- One of two swinging jaws that pull plastic runners, 6 to 8 mm thick, out of a mould. This one is driven and must turn the other in mirror image.
- Datum: its pivot, jaws shut; x toward the other jaw, y toward the robot.
- Pivot: 4 mm dowel between cheeks 12.17 mm apart. Swing 15°.
- Drive: a 4 mm cross pin at y 21.7 moves from x 4.4 to 10.1, in a piston pocket 8.8 mm wide and 14 mm long, with its floor at y 26.7.
- Cylinder rims at x 2.5 and 11.5, from y 10.7 up.
- Other jaw: pivot at x 14, with a flat-sided notch 5.1 mm wide facing this pivot. At half swing the notch's lips end at x 6, their outer corners at y 4.7 and −4.5. The two jaws meet at x 7 when shut.
- A fixed 4.6 mm sleeve at x −6.7, y 1.7.
- Loads: 251 N at the pin, 390 N at the notch, 50 N of pull along the jaw.
- Reach up to 55 mm; 2,000 a year.

The notch load settles the material. A round tooth 5 mm across and 10 mm wide bears about 760 MPa at 390 N, so the jaw is 42CrMo4, hardened. Investment casting gives teeth, hook and cranked tail. Both broad sides are ground to 12.05 mm, since a casting strays by 0.1 mm or more and the cheeks leave only 0.12 mm. The bore, round tooth and fork are then machined in one set-up, because their spacing times the two jaws.

The round tooth stands 7 mm from the pivot, halfway to the other one, so both jaws turn alike. The tail is 8 mm thick to enter the piston. Its 4.8 mm stem passes between the cylinder rims. The crank below, about 4.4 × 8 mm, bends at 251 × 13.8 / 25.8 = 134 MPa. The fork's slot is 4.1 mm wide and stands square to the stroke at half swing.

Eleven teeth at 3 mm pitch bite the runner. A hook 4 mm thick, 2.3 mm beyond them, takes the pull. The jaw is 12.05 mm thick and ends 44.5 mm from the pivot. A hollow behind the hub clears the sleeve by 0.5 mm when wide open.

The model, in FreeCAD:

```python
"""Driven jaw."""

import FreeCAD as App
import Part
from FreeCAD import Vector
from math import cos, radians, sin, sqrt, tan

BODY_W = 45
EDGE_BREAK = 0.3
BORE_AT = 18
TIE_X = 13.7
TIE_AT = 38
PIVOT_X = 7
PIVOT_AT = 39.7
CAP_PROUD = 0.5
CAP_BASE = 6
PISTON_L = 27.8
DRIVE_PIN_D = 4
JAW_T, JAW_L, JAW_TAPER = 12.05, 44.5, 13.5
JAW_END_W, JAW_END_R, HOOK_T = 6.2, 3, 4
TOOTH_PITCH, TOOTH_DEPTH, TOOTH_TIP_X, TOOTH_R = 3, 1.5, 4.85, 0.35
DRIVEN_FLANKS = 22
LAND_X, JAW_ROOT_R, JAW_EDGE_R = 4.1, 1.5, 0.3
HUB_R = LAND_X  # the hollow behind the hub clears the sleeve by 0.5
JAW_BORE_D = 4.03  # ground, a running fit on the dowel
TAIL_T, TAIL_R, TAIL_BLEND = 8, 1.5, 0.8
KNUCKLE_D = 5
KNUCKLE_NECK_R = 1.6
KNUCKLE_T, KNUCKLE_REACH = 10, 9.7  # the tail is thicker so far from the pivot
LIP_R = 0.5
FORK_W, FORK_PLAY = 8.8, 0.1
FORK_ABOVE, FORK_BELOW, FORK_WAIST, FORK_NECK = 3.2, 1.4, 2.8, 6.5  # from the piston's axis
STEM_W, CRANK_Y, CRANK_TOP, CRANK_ANGLE, BACK_ANGLE = 4.8, 8.8, 10, 30, 60
SWING = 15
HALF_SWING = SWING / 2
LEVER = PIVOT_AT - BORE_AT
CAP_FACE_X = BODY_W / 2 + CAP_PROUD
PISTON_LANDS = CAP_FACE_X - CAP_BASE - PISTON_L / 2  # on the cylinder's right end, with the jaws wide open
FORK_X = (PISTON_LANDS + PIVOT_X - LEVER * tan(radians(HALF_SWING))) * cos(radians(HALF_SWING))
SIDES = (-1, 1)
Z = Vector(0, 0, 1)


def heading(angle):
    return Vector(cos(radians(angle)), sin(radians(angle)), 0)


def line(start, end):
    return Part.LineSegment(start, end).toShape()


def arc(start, middle, end):
    return Part.Arc(start, middle, end).toShape()


def rounded(start, corners, end):
    """Edges from start to end by way of (corner, radius) pairs; radius 0 leaves a corner sharp."""
    points = [start] + [corner for corner, radius in corners] + [end]
    edges, at = [], start
    for before, (corner, radius), after in zip(points, corners, points[2:]):
        if radius == 0:
            edges.append(line(at, corner))
            at = corner
            continue
        back, ahead = (before - corner).normalize(), (after - corner).normalize()
        half = back.getAngle(ahead) / 2
        first = corner + back * (radius / tan(half))
        last = corner + ahead * (radius / tan(half))
        middle = corner + (back + ahead).normalize() * (radius / sin(half) - radius)
        edges += [line(at, first), arc(first, middle, last)]
        at = last
    edges.append(line(at, end))
    return edges


def plate(outline):
    """The outline at the jaw's full thickness, centred on z = 0."""
    return outline.translated(Vector(0, 0, -JAW_T / 2)).extrude(Vector(0, 0, JAW_T))


def finger(flanks):
    """Hub, tapered back, hook and saw teeth of a jaw; the teeth run from the hook up to a root."""
    root_x, hook_y = TOOTH_TIP_X - TOOTH_DEPTH, HOOK_T - JAW_L
    end_x = PIVOT_X - JAW_END_W
    # the sleeve's place beside a wide-open jaw
    hollow = App.Rotation(Z, SWING).multVec(Vector(PIVOT_X - TIE_X, PIVOT_AT - TIE_AT, 0))
    hollow_r = hollow.Length - HUB_R
    top_y = hollow.y - hollow_r
    back = Vector(end_x - (JAW_L + top_y) * tan(radians(JAW_TAPER)), top_y, 0)
    saw = [Vector(TOOTH_TIP_X if (flanks - k) % 2 else root_x, hook_y + k * TOOTH_PITCH / 2, 0)
           for k in range(flanks + 1)]
    land_y = saw[-1].y + (LAND_X - root_x) * TOOTH_PITCH / 2 / TOOTH_DEPTH
    saw.append(Vector(LAND_X, land_y, 0))
    hook = [Vector(PIVOT_X, -JAW_L, 0), Vector(PIVOT_X, hook_y, 0)]

    corners = [(back, JAW_ROOT_R), (Vector(end_x, -JAW_L, 0), JAW_END_R)]
    corners += [(point, JAW_EDGE_R) for point in hook]
    corners += [(point, TOOTH_R) for point in saw]
    hollow_start, hub_start = Vector(hollow.x, top_y, 0), Vector(HUB_R, 0, 0)
    hub_end = hollow * (HUB_R / hollow.Length)
    edges = rounded(hollow_start, corners, hub_start)
    edges.append(arc(hub_start, Vector(0, HUB_R, 0), hub_end))
    edges.append(arc(hub_end, hollow + heading(-45) * hollow_r, hollow_start))
    return Part.Face(Part.Wire(edges))


def knuckle_neck():
    """Centre of the hollow that joins the round tooth to the hub, above the line of the pivots."""
    from_hub, from_tooth = HUB_R + KNUCKLE_NECK_R, KNUCKLE_D / 2 + KNUCKLE_NECK_R
    x = (PIVOT_X ** 2 + from_hub ** 2 - from_tooth ** 2) / (2 * PIVOT_X)
    return x, sqrt(from_hub ** 2 - x ** 2)


def tail():
    """Round tooth, cranked stem and fork of the driven jaw, at half stroke."""
    x, y = knuckle_neck()
    neck, lower_neck = Vector(x, y, 0), Vector(x, -y, 0)
    left, right = PIVOT_X - STEM_W / 2, PIVOT_X + STEM_W / 2  # midway between the cylinder rims
    under = neck + heading(CRANK_ANGLE + 90) * KNUCKLE_NECK_R
    heel = heading(BACK_ANGLE + 90) * HUB_R
    bends = [
        (right, under.y + (right - under.x) * tan(radians(CRANK_ANGLE))),
        (right, LEVER - FORK_NECK),
        (FORK_X + FORK_W / 2, LEVER - FORK_WAIST),
        (FORK_X + FORK_W / 2, LEVER + FORK_ABOVE),
        (FORK_X - FORK_W / 2, LEVER + FORK_ABOVE),
        (FORK_X - FORK_W / 2, LEVER - FORK_WAIST),
        (left, LEVER - FORK_NECK),
        (left, CRANK_TOP),
        (heel.x + (CRANK_Y - heel.y) / tan(radians(BACK_ANGLE)), CRANK_Y),
    ]
    bends = [(Vector(bend_x, bend_y, 0), TAIL_R) for bend_x, bend_y in bends]

    # fork slot, open at the top
    slot_w = DRIVE_PIN_D + FORK_PLAY
    slot_y = LEVER - FORK_BELOW
    slot_left, slot_right = [Vector(FORK_X + side * slot_w / 2, slot_y, 0) for side in SIDES]
    lip_left, lip_right = [(Vector(FORK_X + side * slot_w / 2, LEVER + FORK_ABOVE, 0), LIP_R) for side in SIDES]

    # round tooth between its two necks
    tooth = Vector(PIVOT_X, 0, 0)
    hub_end = lower_neck * (HUB_R / lower_neck.Length)
    tooth_start = tooth + (lower_neck - tooth).normalize() * (KNUCKLE_D / 2)
    tooth_end = tooth + (neck - tooth).normalize() * (KNUCKLE_D / 2)

    edges = rounded(under, bends[:4] + [lip_right], slot_right)
    edges.append(arc(slot_right, Vector(FORK_X, slot_y - slot_w / 2, 0), slot_left))
    edges += rounded(slot_left, [lip_left] + bends[4:] + [(heel, 0), (Vector(0, 0, 0), 0)], hub_end)
    edges.append(arc(hub_end, lower_neck + heading(90) * KNUCKLE_NECK_R, tooth_start))
    edges.append(arc(tooth_start, tooth + heading(0) * (KNUCKLE_D / 2), tooth_end))
    edges.append(arc(tooth_end, neck + heading(180) * KNUCKLE_NECK_R, under))
    return Part.Face(Part.Wire(edges))


blade = plate(finger(DRIVEN_FLANKS))
lever = plate(tail()).rotated(Vector(0, 0, 0), Z, HALF_SWING)
neck_x, neck_y = knuckle_neck()

# tail and knuckle, thinner than the finger and blended into its hub
steps = [
    (HUB_R, JAW_T, 0),
    (HUB_R, KNUCKLE_T, TAIL_BLEND),
    (KNUCKLE_REACH, KNUCKLE_T, 0),
    (KNUCKLE_REACH, TAIL_T, TAIL_BLEND),
    (JAW_L, TAIL_T, 0),
]
upper = [(Vector(-r, 0, t / 2), blend) for r, t, blend in steps]
lower = [(Vector(-r, 0, -t / 2), blend) for r, t, blend in reversed(steps)]
axis_top, axis_bottom = Vector(0, 0, JAW_T / 2), Vector(0, 0, -JAW_T / 2)
thickness = rounded(axis_top, upper + lower, axis_bottom) + [line(axis_bottom, axis_top)]
jaw = Part.Face(Part.Wire(thickness)).revolve(Vector(0, 0, 0), Z, 360)
jaw = jaw.common(lever).removeSplitter()
jaw = jaw.fuse(blade).removeSplitter()

# room for the other jaw's lower lip
room_at = App.Rotation(Z, HALF_SWING).multVec(Vector(neck_x, -neck_y, 0))
jaw = jaw.cut(Part.makeCylinder(KNUCKLE_NECK_R, JAW_T, room_at - Vector(0, 0, JAW_T / 2)))

# bore, countersunk on both sides
jaw = jaw.cut(Part.makeCylinder(JAW_BORE_D / 2, JAW_T, axis_bottom))
for side in SIDES:
    jaw = jaw.cut(Part.makeCone(JAW_BORE_D / 2 + EDGE_BREAK, JAW_BORE_D / 2, EDGE_BREAK,
                                Vector(0, 0, side * JAW_T / 2), Vector(0, 0, -side)))

result = jaw.removeSplitter()
Part.show(result)
```
